Two plastic pieces are held together at the nose of a quadcopter by a pair of these, 19.4 mm apart. The datum is the underside of the lower piece, a moulded boss 6 mm tall and 5.8 mm across; the upper piece is a printed foot that ends 9 mm above the datum. One M2 x 4 screw enters from each end, with a 3.8 mm head, tightened to 0.1 N m. Neither plastic may carry the screws' clamp, or it will creep and the joint will loosen. The piece must not turn while the second screw is driven, and no tool can reach its side. Crash blows arrive through the upper foot. Yearly need: 4,000.

If the plastic must not be clamped, the metal has to reach both screw heads, so the piece is the full 9 mm long. Each end is a round neck, 2.9 mm across and 2 mm long. The screw head closes on the neck's end, and the plastic sits between the head and the shoulder behind the neck, held but not squeezed.

The middle 5 mm is a hexagon, 3.5 mm across flats. Its lower 4 mm key into a matching pocket in the boss, which stops it turning without a tool. The top 1 mm stands in a round recess under the foot, 4.3 mm across and 1 mm deep, which clears the hexagon's 4.04 mm corners.

An M2 thread runs through; two 4 mm screws leave 1 mm between their tips. The neck's ring of metal is about 3.5 mm², so 250 N of clamp gives some 72 MPa, well within 6061-T6. I saw it from hexagon bar, turn both necks, tap and anodise.

The part in OpenSCAD (millimetres):

```openscad
// Cage standoff.

$fn = 96;

eps = 0.01;

M2 = 2;

// a hexagon keyed in the boss; its necks reach both screw heads, so no plastic is clamped
CAGE_STANDOFF_AF = 3.5;
CAGE_STANDOFF_L = 9;
CAGE_NECK_D = 2.9;
CAGE_NECK_L = 2;

module standoff() {
    difference() {
        union() {
            translate([0, 0, CAGE_NECK_L])
                cylinder(h = CAGE_STANDOFF_L - 2 * CAGE_NECK_L, r = CAGE_STANDOFF_AF / 2 / cos(30), $fn = 6);
            cylinder(h = CAGE_STANDOFF_L, d = CAGE_NECK_D);
        }
        translate([0, 0, -eps])
            cylinder(h = CAGE_STANDOFF_L + 2 * eps, d = M2);
    }
}

standoff();
```
